This nozzle blows dust and water out of small holes at the bottom of pockets in car parts. A robot carries it on the end of an air tube.

- It screws into a female G1/8 socket with 7 mm of thread free, and seats on the socket's flat end, 17 mm across flats. Sealant on the thread makes the joint tight and locks it.
- It must enter holes 5 mm wide to a depth of 12 mm, inside pockets 25 mm wide.
- Supply: 5 bar. It may use 150 l/min of free air.
- A sideways knock of 50 N on the tip must not bend it.
- Water mist, sanding dust, no lubrication.
- Fitters change it with a spanner.
- Needed: 300 a year.

The air limit sets the bore. At 6 bar absolute, 1.5 mm passes 1.77 mm² × 6 × 11.8 = 125 l/min.

A 5 mm hole leaves room for a needle of Ø4, which is slim over its last 15 mm and tapers to Ø3 at the tip to find the hole. Behind it a short cone leads to a 14 mm hexagon for the spanner. The whole is turned from hexagon bar in stainless 303, which needs no coating in the wet.

A fine bore through all 33 mm would be slow to drill. A 2.5 mm hole therefore comes from the thread end and stops 14 mm before the tip. It reaches just past the needle's root, the weakest section: 50 × 15 / 5.3 mm³ = 141 MPa, against a yield of about 240.

The G1/8 end is 6 mm long: 4.5 mm of thread, and a relief of 1.5 mm so that the hexagon seats flat.

The part in build123d (millimetres):

```python
"""Needle nozzle."""

import math
from dataclasses import dataclass
from build123d import *

PITCH = {3: 0.5, 4: 0.7, 5: 0.8, 6: 1.0, 8: 1.25, 10: 1.5}
DRILL_POINT = 140
LEAD_IN = 0.5  # chamfer at the mouth of each fit


@dataclass(frozen=True)
class Holes:
    """Like holes, entering from one side at a level. Spots are (y, z), (x, z) or (x, y)."""

    side: str
    level: float
    spots: tuple
    d: float
    depth: float
    kind: str = "drill"  # drill, tap, ream, bore (a fit) or recess (flat-bottomed)
    through: bool = False
    above: float = 0  # metal that may stand over the level
    pitch: float = 0

    @property
    def lead(self):
        return self.pitch or PITCH[self.d]

    @property
    def core(self):
        """The drill's diameter."""
        if self.kind == "tap":
            return round((self.d - self.lead) * 20) / 20
        return round(self.d - 0.2, 1) if self.kind == "ream" else self.d

    @property
    def drilled(self):
        """How deep the drill's full diameter goes."""
        if self.through:
            return self.depth
        return self.depth + (2 * self.lead if self.kind == "tap" else 1 if self.kind == "ream" else 0)


@dataclass(frozen=True)
class Pocket:
    """An outline cleared from one side down to a level."""

    side: str
    level: float
    outline: Face
    height: float


@dataclass(frozen=True)
class Facing:
    """All metal beyond a level is faced off."""

    side: str
    level: float


@dataclass(frozen=True)
class Spigot:
    """The end of a round spigot, at a level, is given its lead-in."""

    side: str
    level: float
    spot: tuple
    d: float


CENTRE = ((0, 0),)


def outward(side):
    return Vector(*(float(side[0] + "1") * (side[1] == axis) for axis in "XYZ"))


def point(side, level, u, v):
    return Vector({"X": (level, u, v), "Y": (u, level, v), "Z": (u, v, level)}[side[1]])


def across(side, level):
    """The plane on which outlines of that side are drawn."""
    flat = {"X": Plane.YZ, "Y": Plane.XZ, "Z": Plane.XY}[side[1]]
    return Plane(point(side, level, 0, 0), flat.x_dir, flat.z_dir)


def seats(holes, below=0.0):
    """A location at each hole's mouth, or so far below it, with z pointing out."""
    out = outward(holes.side)
    return [Plane(point(holes.side, holes.level, *spot) - out * below, z_dir=out).location for spot in holes.spots]


def polar(radius, angle, about=(0, 0)):
    return (about[0] + radius * math.cos(math.radians(angle)), about[1] + radius * math.sin(math.radians(angle)))


def bolt_circle(pcd, count, about=(0, 0), start=None):
    start = 180 / count if start is None else start
    return tuple(polar(pcd / 2, start + 360 * k / count, about) for k in range(count))


def shape(points):
    """A face through (u, v) corners; a third number rounds that corner."""
    face = Face(Wire.make_polygon([p[:2] for p in points]))
    for p in points:
        if len(p) > 2 and p[2]:
            face = face.fillet_2d(p[2], [face.vertices().sort_by_distance(p[:2])[0]])
    return face if face.normal_at().Z > 0 else -face


def oblong(u0, u1, v0, v1, r=0):
    return shape([(u0, v0, r), (u1, v0, r), (u1, v1, r), (u0, v1, r)])


def half_section(points, axis="Z", at=(0, 0, 0)):
    """(radius, height) corners, laid in a plane through the axis, to be revolved."""
    x_dir, z_dir = {"X": ((0, 1, 0), (0, 0, -1)), "Y": ((1, 0, 0), (0, 0, 1)), "Z": ((1, 0, 0), (0, -1, 0))}[axis]
    return Plane(at, x_dir, z_dir) * shape(points)


def spin(points, axis="Z", at=(0, 0, 0), mode=Mode.ADD):
    revolve(half_section(points, axis, at), Axis(at, outward("+" + axis)), mode=mode)


def pull(outline, side, start, end, taper=0.0, mode=Mode.ADD):
    """Extrudes an outline from one level to another; with a taper it narrows toward the end."""
    way = outward("+" + side[-1]) * math.copysign(1, end - start)
    face = across("+" + side[-1], start) * outline
    if taper and face.normal_at().dot(way) < 0:
        face = -face
    extrude(face, abs(end - start), dir=way, taper=taper, mode=mode)


def hole_profile(holes):
    r, top, depth = holes.d / 2, holes.above, holes.depth
    mouth = [(r + LEAD_IN, top), (r + LEAD_IN, 0), (r, -LEAD_IN)] if holes.kind == "bore" else [(r, top)]
    if holes.kind == "bore" and not top:
        mouth = mouth[1:]
    if holes.through or holes.kind in ("bore", "recess"):
        return [(0, top), *mouth, (r, -depth), (0, -depth)]
    core, tip = holes.core / 2, holes.drilled + holes.core / 2 / math.tan(math.radians(DRILL_POINT / 2))
    step = [(core, -depth), (core, -holes.drilled)] if core < r else []
    return [(0, top), *mouth, (r, -depth), *step, (0, -tip)]


def machine(cuts):
    """Takes facings, pockets and holes out of the part that is being built."""
    for cut in cuts:
        sign = float(cut.side[0] + "1")
        if isinstance(cut, Facing):
            pull(oblong(-600, 600, -600, 600), cut.side, cut.level, cut.level + sign * 50, mode=Mode.SUBTRACT)
        elif isinstance(cut, Pocket):
            pull(cut.outline, cut.side, cut.level, cut.level + sign * cut.height, mode=Mode.SUBTRACT)
        elif isinstance(cut, Spigot):
            r = cut.d / 2
            spin([(r - LEAD_IN, 0), (r + LEAD_IN, 0), (r + LEAD_IN, -2 * sign * LEAD_IN)], cut.side[1], point(cut.side, cut.level, *cut.spot), Mode.SUBTRACT)
        else:
            tool = Solid.revolve(half_section(hole_profile(cut)), 360, Axis.Z)
            add([tool.moved(place) for place in seats(cut)], mode=Mode.SUBTRACT)


G_EIGHTH = (9.728, 0.907)  # ISO 228 G1/8
NEEDLE = (14, 9, 4, 18, 1.5)  # across flats, hexagon, needle's diameter and length, bore
SPIGOT = 6  # length of the threaded end, with its relief
G_RELIEF = (1.5, 8.4)


def threaded_end(d, relief):
    """From a shoulder on z = 0 down to the tip."""
    width, root = relief
    return [(root / 2, 0), (root / 2, -width), (d / 2, -width), (d / 2, 0.7 - SPIGOT), (d / 2 - 0.7, -SPIGOT)]


def hexagon(flats):
    return shape(bolt_circle(flats / math.cos(math.pi / 6), 6, start=0))


def nozzle(flats, profile):
    """Turned from hexagon bar."""
    with BuildPart() as piece:
        spin(profile)
        pull(hexagon(flats), "Z", -20, 60, mode=Mode.INTERSECT)
    return piece.part


NEEDLE_TIP = NEEDLE[1] + NEEDLE[3]
NEEDLE_PROFILE = [(NEEDLE[4] / 2, NEEDLE_TIP), (NEEDLE[2] / 2 - 0.5, NEEDLE_TIP), (NEEDLE[2] / 2, NEEDLE_TIP - 3), (NEEDLE[2] / 2, NEEDLE[1] + 3), (NEEDLE[0] / 2 - 1, NEEDLE[1]),
                  (NEEDLE[0] * 0.6, NEEDLE[1] - 1), (NEEDLE[0] * 0.6, 0), *threaded_end(G_EIGHTH[0], G_RELIEF), (NEEDLE[4] / 2, -SPIGOT)]
NOZZLE_THROAT = (2.5, 14)  # the wider bore behind each nozzle's fine one: diameter, distance of its end from the tip


def throat(tip):
    return Holes("-Z", -SPIGOT, CENTRE, NOZZLE_THROAT[0], SPIGOT + tip - NOZZLE_THROAT[1])


skin = nozzle(NEEDLE[0], NEEDLE_PROFILE)
rooms = ()
cuts = [throat(NEEDLE_TIP)]

with BuildPart() as link:
    add(skin)
    for room in rooms:
        add(room, mode=Mode.SUBTRACT)
    machine(cuts)

result = link.part
```
